The last joint of a prosthetic thumb needs a body that carries the white tip and bends by 85° from straight. 150 a year.

Datum is the pivot; y to the tip, z to the thumb's back, x across. The pivot is a 2.97 mm barrel with 4 mm heads seated at x = ±4.9. The blade of the segment before fills x = -1.55 to 0.45, with a hub of 2.5 mm radius, a rim of 7.4 mm radius, and a nose at 5° that must stop the joint when straight. That segment's white shell ends in a socket of 8 mm radius round the pivot, in which the body turns.

A 1 mm link at x = 0.55 to 1.55 pulls on a 2 mm dowel at (3.1, -3.7) with up to 290 N. A 1 mm steel plate at x = 1.65 to 2.65 ties dowel to pivot. It reaches to y = 11.8 and is glued in from the back.

The tip's bore is 12.6 mm across and ends at y = 13.3, with a flat at z = 3.3. Expect dust and sweat.

The link's pull is the hard load, and the steel plate ties most of it to the pivot. The body needs to be light and to hold its neighbours in place: sintered PA12, black, with pivot and dowel holes reamed. Sintering can't hold a hole only 0.02 mm under its reamer: it may come out too wide to ream. So the holes are built 0.7 mm under, 2.27 mm for the pivot and 1.28 mm for the dowel, and then drilled and reamed to 2.97 and 1.98 mm.

The fork's slot is 3.5 mm wide and ends 7.7 mm from the pivot. Beyond that the tenon is solid but for the plate's pocket, since no further segment follows. It is 12.4 mm across and ends 13 mm from the pivot, with a flat that keys the tip.

The stop is part of the body: an arm from x = -1.75 to 0.35 reaches under the blade's nose and clears the link by 0.2 mm. It also holds the dowel on one side of the link, while the plate holds it on the other, so the dowel isn't left overhanging.

The plate drops into a 1.2 mm pocket with a 0.3 mm lead-in and 0.1 mm for glue on each face. Recesses of 4.3 mm take the barrel's heads.

CAD program (build123d, mm):

```python
"""Thumb end core."""

import math
from collections import namedtuple
from build123d import *

SLOT = 3.5
BONE_X, BONE_THICK = -1.55, 2
CHEEK_X, CHEEK_THICK, CHEEK_EYE, GLUE_LINE = 1.65, 1, 3.1, 0.1  # the steel plates that line the joints' forks
END_PLATE_EYE, END_PLATE_KEEL, END_PLATE_INSET = 1.7, -3.4, 1.2  # an end joint's one plate: radius round the link's dowel, underside, and distance from the core's end
HUB = 2.5
STOP = 5
CORE_TOP, CHEEK, CHEEK_FRONT = 3.2, 3.3, 2.1  # flat back of a core; radius of the dark cheek round a pivot, and its front edge under it
PIVOT_D = 3
PIVOT_PLAY = 0.03
PIVOT_SEAT = 4.9
PIVOT_HEAD_D = 4
PIN_SEAT = 5.6
SINTERED_SMALL = 0.7  # holes are sintered this far under their reamers, which leaves stock for the drill
PIN_PRESS = 1.98
CRANK_EYE = 2.7  # of the crank under each base joint
Joint = namedtuple("Joint", "ball tenon reach fork travel slot fin lever anchor pins")
BASE = Joint(8.1, 6.6, 15, 8.5, 90, 4.6, 7.3, (7, -67), (5.15, 30), ((4.6, -1.7), (12, -3)))
MIDDLE = Joint(7.4, 6.0, 13, 6.8, 105, 6.8, 6.5, (4.6, -45), (3.9, 32), ((8.5, -2.4),))
END = Joint(6.6, 5.3, 10, 6.6, 90, 6.4, 5.7, (4.4, -48), None, ())
THUMB_BASE = Joint(8.6, 6.9, 16, 9.5, 90, 5.0, 7.5, None, (4.55, 33), ((4.4, -2.4), (13, -2.2)))
THUMB_END = Joint(7.7, 6.2, 13, 7.7, 85, 8.5, 6.8, (4.8, -50), None, ())
LINED = (BASE, MIDDLE)  # the joints that have two cheek plates and a steel pin
LEAD_IN = 0.3
THUMB_SEAT = 4.4
THUMB_KEEL = -5.4
MIN_Z = (Align.CENTER, Align.CENTER, Align.MIN)


def polar(radius, angle):
    return radius * math.cos(math.radians(angle)), radius * math.sin(math.radians(angle))


def at_y(y):
    """A sketch plane across the part: its x and y are the part's x and z, and it looks backward, to -y."""
    return Plane.XZ.offset(-y)


def outline(*corners):
    """A polygon that faces up, whichever way round its corners run."""
    area = sum(a[0] * b[1] - a[1] * b[0] for a, b in zip(corners, corners[1:] + corners[:1]))
    with BuildSketch() as sketch:
        Polygon(*(corners if area > 0 else corners[::-1]), align=None)
    return sketch.sketch


def bore(at, along, d, depth, tapped=False):
    """A drilled or tapped hole; a tapped one is drawn at its major diameter."""
    return Solid.make_cylinder(d / 2, depth, Plane(at, z_dir=along))


def lever(joint, bend=0):
    """The pin that bends a joint, seen from the segment before it."""
    radius, angle = joint.lever
    return polar(radius, angle - bend)


def dowels(joint):
    """Every dowel that passes through a joint's core."""
    return joint.pins if joint in (BASE, THUMB_BASE) else (lever(joint), *joint.pins)


def arm(joint, keel):
    """What reaches back under the blade before it: its upper edge is the joint's stop."""
    y, z = lever(joint) if joint.lever else joint.pins[0]
    eye = CRANK_EYE if joint is BASE else 2
    reach = joint.ball + 0.1
    with BuildSketch() as sketch:
        add(outline(polar(4, STOP - 0.5), polar(HUB + 0.3, -25), (y - 0.7, z), (y + 0.6 * eye, z - 0.7 * eye), (reach, keel), (reach, reach * math.tan(math.radians(STOP - 0.5)))))
        with Locations((y, z)):
            Circle(eye)
        Circle(HUB + 0.2, mode=Mode.SUBTRACT)
    return sketch.sketch


def keel(joint):
    """The underside of a bone or cheek plate."""
    return joint.pins[-1][1] - 1.85 if joint.pins else END_PLATE_KEEL


def cheek_plate_end(joint):
    return joint.pins[-1][0] + 2 if joint.pins else joint.reach - END_PLATE_INSET


def cheek_plate_outline(joint):
    """It ties the pivot to the lever and the bone's dowels, so that the grip doesn't pass through the plastic core."""
    (y, z), low, end = lever(joint), keel(joint), cheek_plate_end(joint)
    eye = CRANK_EYE if joint is BASE else 1.9 if joint is MIDDLE else END_PLATE_EYE
    with BuildSketch() as sketch:
        Circle(CHEEK_EYE)
        with Locations((y, z)):
            Circle(eye)
        rear = joint.lever[1] - 90
        rim = [(y + u, z + v) for u, v in (polar(eye, rear), polar(eye, -30 if joint is BASE else -70))]
        add(outline(polar(CHEEK_EYE, 80), polar(CHEEK_EYE, rear), *rim, (6.5, low), (end - 1, low), (end, low + 1), (end, 1)))
    return sketch.sketch


def end_plate_pocket(joint):
    """The plate drops in from the core's back, and a grip presses its tongue on the floor."""
    rear, end, width = -CHEEK_EYE - GLUE_LINE, cheek_plate_end(joint) + GLUE_LINE, CHEEK_THICK + 2 * GLUE_LINE
    with BuildPart() as part:
        with BuildSketch(Plane.YZ.offset(CHEEK_X - GLUE_LINE)):
            offset(cheek_plate_outline(joint), GLUE_LINE, kind=Kind.INTERSECTION)
            add(outline((rear, 0), (CHEEK_FRONT, 0), (CHEEK_FRONT, -12), (joint.fork, -12), (joint.fork, 0), (end, 0), (end, CORE_TOP), (rear, CORE_TOP)))
        extrude(amount=width)
        with BuildSketch(Plane.XY.offset(CORE_TOP)):
            with Locations((CHEEK_X + CHEEK_THICK / 2, (rear + end) / 2)):
                Rectangle(width + 2 * LEAD_IN, end - rear + 2 * LEAD_IN)
        extrude(amount=-LEAD_IN, taper=45)
    return part.part


def cheek(joint, play=0):
    """Seen from the side, the part of a joint that its white segment leaves bare."""
    back, top = -joint.ball - 1, CORE_TOP + play
    with BuildSketch() as sketch:
        add(outline((back, top), (back, back - 2), (CHEEK_FRONT + play, back - 2), (CHEEK_FRONT + play, 0), (0, top)))
        Circle(CHEEK + play)
        add(outline((back, top), (20, top), (20, 20), (back, 20)), mode=Mode.SUBTRACT)
        if joint is BASE:
            add(outline((0, -2.8 + play), (0, back - 2), (6.6 + play, back - 2), (6.6 + play, -4.6), (4.8 + play, -2.8 + play)))
    return sketch.sketch


def tenon(joint, play=0):
    with BuildSketch() as sketch:
        if joint is THUMB_BASE:
            with Locations((0, THUMB_KEEL - play)):
                Rectangle(2 * (THUMB_SEAT + play), 10, align=(Align.CENTER, Align.MIN))
        else:
            Circle(joint.tenon + play)
        with Locations((0, CORE_TOP + play)):
            Rectangle(20, 10, align=(Align.CENTER, Align.MIN), mode=Mode.SUBTRACT)
    return sketch.sketch


def core_holes(joint):
    """[(y, z, reamed diameter, depth from x = ball)]: snug on the pivot, tight on the dowels."""
    return [(0, 0, PIVOT_D if joint in LINED else PIVOT_D - PIVOT_PLAY, 2 * joint.ball)] + [(y, z, PIN_PRESS, joint.ball + joint.tenon) for y, z in dowels(joint)]


def pivot_seat(joint):
    return PIN_SEAT if joint in LINED else PIVOT_SEAT


joint = THUMB_END
small = SINTERED_SMALL

with BuildPart() as part:
    Sphere(joint.ball - 0.05, rotation=(0, 90, 0))
    extrude(Plane.YZ * cheek(joint), amount=10, both=True, mode=Mode.INTERSECT)
    extrude(at_y(joint.reach) * tenon(joint), amount=joint.reach - 0.5)
    if joint is BASE:  # room for the crank and the pull links
        extrude(Plane.YZ * outline((6.7, -13), (6.7, -3.3), (0.5, -3.3), (-10, -0.8), (-10, -13)), amount=10, both=True, mode=Mode.SUBTRACT)
    floor = keel(joint) - 0.1 if joint.pins else 10
    with BuildSketch(Plane.YZ.offset(-SLOT / 2)):
        add(outline((-12, -12), (joint.fork, -12), (joint.fork, floor), (20, floor), (20, 12), (-12, 12)))
    extrude(amount=SLOT, mode=Mode.SUBTRACT)
    if joint in LINED:  # pockets for the cheek plates
        end = cheek_plate_end(joint) + GLUE_LINE
        with BuildSketch(Plane.YZ):
            add(outline((-12, -12), (joint.fork, -12), (joint.fork, floor), (end - 1, floor), (end, floor + 1), (end, 12), (-12, 12)))
        extrude(amount=CHEEK_X + CHEEK_THICK + GLUE_LINE, both=True, mode=Mode.SUBTRACT)
    if not joint.pins:  # a fingertip has no bone: the stop is part of its core, and a cheek plate holds the dowel on the link's other side
        with BuildPart(mode=Mode.PRIVATE) as stop:
            extrude(Plane.YZ.offset(-SLOT / 2) * arm(joint, -4.4), amount=SLOT / 2 + BONE_X + BONE_THICK - 0.1)
            extrude(at_y(joint.reach) * tenon(joint), amount=joint.reach, mode=Mode.INTERSECT)
        add(stop.part)
        add(end_plate_pocket(joint), mode=Mode.SUBTRACT)
    if joint is END:  # beyond that plate the dowel's hole is open below
        y, z = lever(joint)
        with Locations((CHEEK_X, y, z)):
            Box(joint.tenon, 2 * (y - CHEEK_FRONT), joint.tenon, align=(Align.MIN, Align.CENTER, Align.MAX), mode=Mode.SUBTRACT)
    for y, z, d, depth in core_holes(joint):
        add(bore((joint.ball, y, z), (-1, 0, 0), d - small, depth), mode=Mode.SUBTRACT)
    for side in (-1, 1):
        with Locations(Pos(side * pivot_seat(joint), 0, 0) * Rot(0, side * 90, 0)):
            Cylinder(PIVOT_HEAD_D / 2 + 0.15, 5, align=MIN_Z, mode=Mode.SUBTRACT)

result = part.part
```
